- Needed: 5,000 a year of the lowest housing section of a small servo, which covers the board and takes the case screws.
- Datum: middle of its joint face, y toward the output, z up. The section above is 8 × 23 mm, corners R0.8.
- A motor 7 mm across stands at y = -7.2 and reaches down to z = -8.9. Its end must stay open for the terminals.
- Two 0.6 mm motor wires come back up at x = ±2.3, y = -3.9.
- Board: 6.7 × 13 mm, y = -3.1 to 9.9, underside at z = -1.1. Parts below it need 1.8 mm, and the motor wires more depth at their end.
- A lip from above, 6.84 mm wide and 0.5 mm deep, centres this section.
- A flat lead leaves downward at y = 8.5 through a grommet with a 3.7 × 1.7 mm neck, made for a 0.6 mm wall. The lead must turn away above the level of the motor's end.
- Four M1.2 × 0.25 screws reach z = -1.6 at x = ±3.05, y = ±10.55.

Two things want different depths here: the motor end needs support and wire room, and the lead needs space to turn. So the case is 7 mm deep at the motor and 3.8 mm at the lead, with a slope between. The motor passes through a 7.05 mm bore and stands 1.9 mm out.

The floor inside descends in three steps that follow the slope. It is 0.6 mm thick at the lead, as the grommet asks, and leaves 2.1 mm under the board. A ledge 1.2 mm below the joint backs the board's edge with 0.1 mm of play, and the same pocket receives the lip.

The wires lie in two 1.4 mm notches in the motor bore, so they need no holes of their own.

Milling from 6061-T6 suits these stepped pockets, and the metal takes a thread directly. The holes are tapped 2.5 mm deep for 1.6 mm of engagement.

CAD program (CadQuery, mm):

```python
"""Bottom case. Origin: the middle of its joint face."""

import cadquery as cq

THICK = 8
LENGTH = 23
CORNER_R = 0.8
BOTTOM_H = 7
SHALLOW_H = 3.8
SLOPE_FROM, SLOPE_TO = -1.6, 3  # the bottom case rises between these
BOTTOM_CHAMFER = 0.3
EDGE = 0.1
LEAD_IN = 0.2
SCREW_X = 3.05
SCREW_Y = 10.55
SCREW_D = 1.2
SCREW_PITCH = 0.25
TAP_DEPTH, TAP_DRILL_DEPTH = 2.5, 2.9
OUT_Y = 6.3
SCREWS = [(i * SCREW_X, j * SCREW_Y) for i in (-1, 1) for j in (-1, 1)]
CENTRES = [4.35, 4.35, 4.35, 4.35, 4.8]  # the centre distances of the servo's gear meshes, as they place the motor
PIN_B_Y = OUT_Y - CENTRES[4]
PIN_A_Y = PIN_B_Y - CENTRES[1]
MOTOR_Y = PIN_A_Y - CENTRES[0]
MOTOR_BORE = 7.05
WIRE_HOLE = 1.4
WIRE_X = 2.3
WIRE_Y = -3.9
ROOM_CORNER = 1.1
BAY_X = 3.05
BAY_FROM = -3.2
BAY_TO = 9.6
BAY_R = 1.6
LIP_T = 0.4
LIP_H = 0.5
POCKET_FROM = -6.6  # the bottom case's pocket opens into the motor bore
FLOORS = [(BAY_TO, -3.2), (1, -4.6), (-0.9, -6)]  # steps of its floor: as far as y, at z
BOARD_T, BOARD_PLAY = 0.6, 0.1
SEAT_DEPTH = LIP_H + BOARD_T + BOARD_PLAY
LEAD_Y = 8.5
NECK_W = 3.7
NECK_L = 1.7


def block(height):
    """The case's plan, the same as that of the section above, taken down to a chamfered bottom."""
    return (
        cq.Workplane("XY")
        .rect(THICK, LENGTH)
        .extrude(-height)
        .edges("|Z")
        .fillet(CORNER_R)
        .faces("<Z")
        .chamfer(BOTTOM_CHAMFER)
    )


def tray(half, y0, y1, r0, r1):
    """A pocket's plan from y0 to y1, with corners r0 at the motor end and r1 at the output end."""
    return (
        cq.Workplane("XY")
        .moveTo(r0 - half, y0)
        .lineTo(half - r0, y0)
        .tangentArcPoint((r0, r0))
        .lineTo(half, y1 - r1)
        .tangentArcPoint((-r1, r1))
        .lineTo(r1 - half, y1)
        .tangentArcPoint((-r1, -r1))
        .lineTo(-half, y0 + r0)
        .tangentArcPoint((r0, -r0))
        .close()
    )


def board_seat(play=0):
    return tray(BAY_X + LIP_T - play, BAY_FROM + play, BAY_TO + LIP_T - play, ROOM_CORNER - play, BAY_R + LIP_T - play)


def floor_step(reach):
    return tray(BAY_X, POCKET_FROM, reach, ROOM_CORNER, ROOM_CORNER)


# the step up to the shallow end
slope = (
    cq.Workplane("YZ")
    .polyline([(SLOPE_FROM, -BOTTOM_H), (LENGTH, -BOTTOM_H), (LENGTH, -SHALLOW_H), (SLOPE_TO, -SHALLOW_H)])
    .close()
    .extrude(THICK, both=True)
)

# the shallow end's chamfer runs out at the slope
shallow_chamfer = (
    cq.Workplane("XY")
    .box(THICK, LENGTH, BOTTOM_CHAMFER, centered=(True, False, False))
    .translate((0, SLOPE_TO, -SHALLOW_H))
    .cut(block(SHALLOW_H))
)

case = block(BOTTOM_H).cut(slope).cut(shallow_chamfer)
case = case.cut(board_seat().extrude(-SEAT_DEPTH))
case = case.cut(board_seat(-LEAD_IN).extrude(-LEAD_IN, taper=45))
for reach, floor in FLOORS:
    case = case.cut(floor_step(reach).extrude(floor))

# motor and lead; the motor's wires lie in two notches of its bore
motor = cq.Workplane("XY", origin=(0, MOTOR_Y, 0))
case = (
    case.cut(motor.circle(MOTOR_BORE / 2).extrude(-BOTTOM_H))
    .cut(cq.Workplane("XY", origin=(0, LEAD_Y, 0)).slot2D(NECK_W, NECK_L).extrude(-BOTTOM_H))
    .cut(
        cq.Workplane("XY")
        .pushPoints([(-WIRE_X, WIRE_Y), (WIRE_X, WIRE_Y)])
        .circle(WIRE_HOLE / 2)
        .extrude(-BOTTOM_H)
    )
)
bore_edge = cq.Solid.makeCone(
    MOTOR_BORE / 2, MOTOR_BORE / 2 + EDGE, EDGE, pnt=cq.Vector(0, MOTOR_Y, -EDGE), dir=cq.Vector(0, 0, 1)
)
case = case.cut(cq.Workplane(obj=bore_edge))

case = (
    case.cut(cq.Workplane("XY").pushPoints(SCREWS).circle(SCREW_D / 2).extrude(-TAP_DEPTH))
    .cut(cq.Workplane("XY").pushPoints(SCREWS).circle((SCREW_D - SCREW_PITCH) / 2).extrude(-TAP_DRILL_DEPTH))
)

result = case
```
